Middle of a small winch housing; 1,500 a year. x runs from its centre, z from 0.6 mm below the housing's foot; axes at y 0. Covers of 40.5 x 20.4 mm meet it at z 6 and 24.5 and locate by round-ended rooms, radius 8.95 about x ±10.1. Each presses a 0.7 mm seal ring, laid round its spigot, onto the seam; beside the motor, pads of the lower cover back the ring. Four 2 mm screws pass at (±18, ±8). A 17 mm motor, giving off 4.6 W, enters from below at x 8.8, face at z 22, with a central 4 mm boss 0.6 mm high, M1.6 screws at y ±5.5 and a 1.7 mm pip at x 15.3; its 3.5 mm pinion ends at z 27.6. A 12 x 3 bearing sits at x -10.2, z 7, under 230 N. Gear pins, 2 mm, reach z 38.6 at x 0.55 (16 long) and x 9.55 (10 long). A 14.2 mm wheel circles the first, z 26.25 to 27.35; a fixed sleeve, 6.0 bore with a flat, surrounds the second, z 27.7 to 31.4.

Motor heat, a bearing seat and two pressed pins in one piece call for metal. I mill it from 6061-T6, working from above and below.

The motor slides into a 17.05 mm bore, under a 4 mm deck that takes its screws. The second pin stands over the motor pinion, so a bridge rises round a 4.2 mm pocket and carries that pin above it. The bridge's flat, 1.75 mm from the pin's axis, clears the wheel by 0.17 mm and keys the sleeve on a 5.9 mm neck.

Pin seats are 1.98 mm, 3.4 and 2.8 mm deep, with vents below. The bearing goes down a 15.5 mm well onto a shoulder.

Spigots of 8.85 mm radius locate the covers. The lower one is left out for 7 mm beside the motor, where only 0.3 mm of wall would remain. An 18 mm undercut of the well and two blind holes save weight.

The model, in FreeCAD:

```python
"""Middle case."""

import math

import FreeCAD as App
import Part
from FreeCAD import Vector

CASE_L, CASE_W, CORNER_R = 40.5, 20.4, 1.2
LOWER_SEAM = 6.0
UPPER_SEAM = 24.5
GROOVES, GROOVE_Z, GROOVE_PITCH, GROOVE_W, GROOVE_DEPTH = 9, 8.5, 1.55, 0.5, 0.3
ROOM_X = 10.1
SPIGOT_R, LOWER_SPIGOT_Z, GEAR_DECK = 8.85, 4.8, 26.0
SPIGOT_GAP_X = 9.0
SPIGOT_GAP = 7.0
LIGHTENING_X, LIGHTENING_Y, LIGHTENING_D, LIGHTENING_TOP, UNDERCUT_D = -0.5, 6.2, 3.4, 23.5, 18.0  # two holes and an undercut of the well lighten the middle case
SCREW_X, SCREW_Y = 18.0, 8.0
SCREW_CLEAR = 2.3
LEAD_IN = 0.3
# module, teeth
MOTOR_PINION, FIRST_WHEEL = (0.3, 9), (0.3, 46)
FIRST_PINION, SECOND_WHEEL = (0.3, 11), (0.3, 49)
SECOND_PINION, THIRD_WHEEL = (0.4, 10), (0.4, 35)
THIRD_PINION, OUTPUT_WHEEL = (0.5, 10), (0.5, 33)
STAGES = [(MOTOR_PINION, FIRST_WHEEL), (FIRST_PINION, SECOND_WHEEL), (SECOND_PINION, THIRD_WHEEL), (THIRD_PINION, OUTPUT_WHEEL)]
CENTRES = [pinion[0] * (pinion[1] + wheel[1]) / 2 for pinion, wheel in STAGES]
OUTPUT_X = -10.2
CENTRE_X = OUTPUT_X + CENTRES[3]
END_X, MOTOR_X = CENTRE_X + CENTRES[1], CENTRE_X + CENTRES[0]
PIN_D = 2.0
PIN_SEAT = 1.98
PIN_VENT = 1.0
PIN_TOP = 38.6
CENTRE_PIN_L = 16.0
END_PIN_L = 10.0
BRIDGE_D, BRIDGE_FLAT, BRIDGE_TOP = 6.8, 1.75, 31.4  # carries the end pin over the motor pinion
DRUM_Z = 27.7
DRUM_BORE, DRUM_PLAY = 6.0, 0.1  # the drum slips onto the bridge's neck, whose flat keys it
DRUM_H = BRIDGE_TOP - DRUM_Z
LOWER_BEARING_D, LOWER_BEARING_WIDTH, LOWER_BEARING_Z = 12.0, 3.0, 7.0
LOWER_SEAT_D = LOWER_BEARING_D - 0.005
WELL_D = 15.5
BEARING_RELIEF = 10.5
MOTOR_FACE = 22.0
MOTOR_SCREW_Y = 5.5
MOTOR_SCREW_CLEAR = 1.8
MOTOR_PIP_X = 6.5
MOTOR_BORE, PINION_POCKET_D, PINION_POCKET_TOP = 17.05, 4.2, 27.9
SCREWS = [(sx * SCREW_X, sy * SCREW_Y) for sx in (-1, 1) for sy in (-1, 1)]
MOTOR_SCREWS = [(MOTOR_X, side * MOTOR_SCREW_Y) for side in (-1, 1)]
MOTOR_PIP = (MOTOR_X + MOTOR_PIP_X, 0)
LIGHTENING = [(LIGHTENING_X, side * LIGHTENING_Y) for side in (-1, 1)]
PIN_SEATS = [(CENTRE_X, GEAR_DECK, PIN_TOP - CENTRE_PIN_L), (END_X, BRIDGE_TOP, PIN_TOP - END_PIN_L)]  # x, mouth, floor
DOWN = Vector(0, 0, -1)


def round_ended(r, z):
    """The plan that the covers' rooms, the spigots and the seals share."""
    return Part.Face(Part.Wire([
        Part.LineSegment(Vector(-ROOM_X, -r, z), Vector(ROOM_X, -r, z)).toShape(),
        Part.Arc(Vector(ROOM_X, -r, z), Vector(ROOM_X + r, 0, z), Vector(ROOM_X, r, z)).toShape(),
        Part.LineSegment(Vector(ROOM_X, r, z), Vector(-ROOM_X, r, z)).toShape(),
        Part.Arc(Vector(-ROOM_X, r, z), Vector(-ROOM_X - r, 0, z), Vector(-ROOM_X, -r, z)).toShape(),
    ]))


def bridge_plan(z, d=BRIDGE_D):
    """The boss for the end pin, or its neck, flattened to clear the first wheel."""
    x = END_X - BRIDGE_FLAT
    y = math.sqrt((d / 2) ** 2 - BRIDGE_FLAT ** 2)
    return Part.Face(Part.Wire([
        Part.Arc(Vector(x, -y, z), Vector(END_X + d / 2, 0, z), Vector(x, y, z)).toShape(),
        Part.LineSegment(Vector(x, y, z), Vector(x, -y, z)).toShape(),
    ]))


def bore(d, x, y, bottom, top):
    """A round cutter between two heights."""
    return Part.makeCylinder(d / 2, top - bottom, Vector(x, y, bottom))


def countersink(d, mouth_d, x, z, direction):
    """A 90 degree cutter that narrows from its mouth to the hole."""
    return Part.makeCone(mouth_d / 2, d / 2, (mouth_d - d) / 2, Vector(x, 0, z), direction)


def make_middle_case():
    spigot = round_ended(SPIGOT_R, LOWER_SPIGOT_Z).extrude(Vector(0, 0, GEAR_DECK - LOWER_SPIGOT_Z))
    spigot = spigot.makeChamfer(LEAD_IN, [e for e in spigot.Edges if e.BoundBox.ZLength < 0.01])
    spigot = spigot.cut(Part.makeBox(SPIGOT_GAP, CASE_W, LOWER_SEAM - LOWER_SPIGOT_Z,
                                     Vector(SPIGOT_GAP_X - SPIGOT_GAP / 2, -CASE_W / 2, LOWER_SPIGOT_Z)))

    body = Part.makeBox(CASE_L, CASE_W, UPPER_SEAM - LOWER_SEAM, Vector(-CASE_L / 2, -CASE_W / 2, LOWER_SEAM))
    body = body.makeFillet(CORNER_R, [e for e in body.Edges if e.BoundBox.ZLength > 1])
    for x, y in SCREWS:
        body = body.cut(bore(SCREW_CLEAR, x, y, LOWER_SEAM, UPPER_SEAM))
    case = spigot.fuse(body).removeSplitter()

    grooves = [
        Part.makeBox(CASE_L, 2 * GROOVE_DEPTH, GROOVE_W,
                     Vector(-CASE_L / 2, side * CASE_W / 2 - GROOVE_DEPTH, GROOVE_Z + k * GROOVE_PITCH - GROOVE_W / 2))
        for side in (-1, 1) for k in range(GROOVES)
    ]
    case = case.cut(grooves)

    bridge = bridge_plan(GEAR_DECK).extrude(Vector(0, 0, DRUM_Z - GEAR_DECK))
    neck = bridge_plan(DRUM_Z, DRUM_BORE - DRUM_PLAY).extrude(Vector(0, 0, DRUM_H))
    neck = neck.makeChamfer(LEAD_IN, [e for e in neck.Edges if abs(e.CenterOfMass.z - BRIDGE_TOP) < 0.01])
    case = case.fuse(bridge).fuse(neck).removeSplitter()

    well_floor = LOWER_BEARING_Z + LOWER_BEARING_WIDTH
    cutters = [
        countersink(MOTOR_BORE, MOTOR_BORE + 2 * LEAD_IN, MOTOR_X, LOWER_SPIGOT_Z, Vector(0, 0, 1)),
        bore(MOTOR_BORE, MOTOR_X, 0, LOWER_SPIGOT_Z, MOTOR_FACE),
        bore(PINION_POCKET_D, MOTOR_X, 0, LOWER_SPIGOT_Z, PINION_POCKET_TOP),
        bore(WELL_D, OUTPUT_X, 0, LOWER_SPIGOT_Z, LOWER_SEAM),
    ]
    cutters += [bore(LIGHTENING_D, x, y, LOWER_SPIGOT_Z, LIGHTENING_TOP) for x, y in LIGHTENING]
    cutters += [
        bore(WELL_D, OUTPUT_X, 0, well_floor, GEAR_DECK),
        bore(UNDERCUT_D, OUTPUT_X, 0, well_floor, LIGHTENING_TOP),
        countersink(LOWER_SEAT_D, LOWER_BEARING_D + 2 * LEAD_IN, OUTPUT_X, well_floor, DOWN),
        bore(LOWER_SEAT_D, OUTPUT_X, 0, LOWER_BEARING_Z, well_floor),
        bore(BEARING_RELIEF, OUTPUT_X, 0, LOWER_SEAM, well_floor),
    ]
    cutters += [bore(MOTOR_SCREW_CLEAR, x, y, MOTOR_FACE, GEAR_DECK) for x, y in (*MOTOR_SCREWS, MOTOR_PIP)]
    for x, mouth, floor in PIN_SEATS:
        cutters += [
            countersink(PIN_SEAT, PIN_D + LEAD_IN, x, mouth, DOWN),
            bore(PIN_SEAT, x, 0, floor, mouth),
            bore(PIN_VENT, x, 0, floor - 1, mouth),
        ]
    for cutter in cutters:
        case = case.cut(cutter)
    return case.removeSplitter()


result = make_middle_case()
Part.show(result)
```
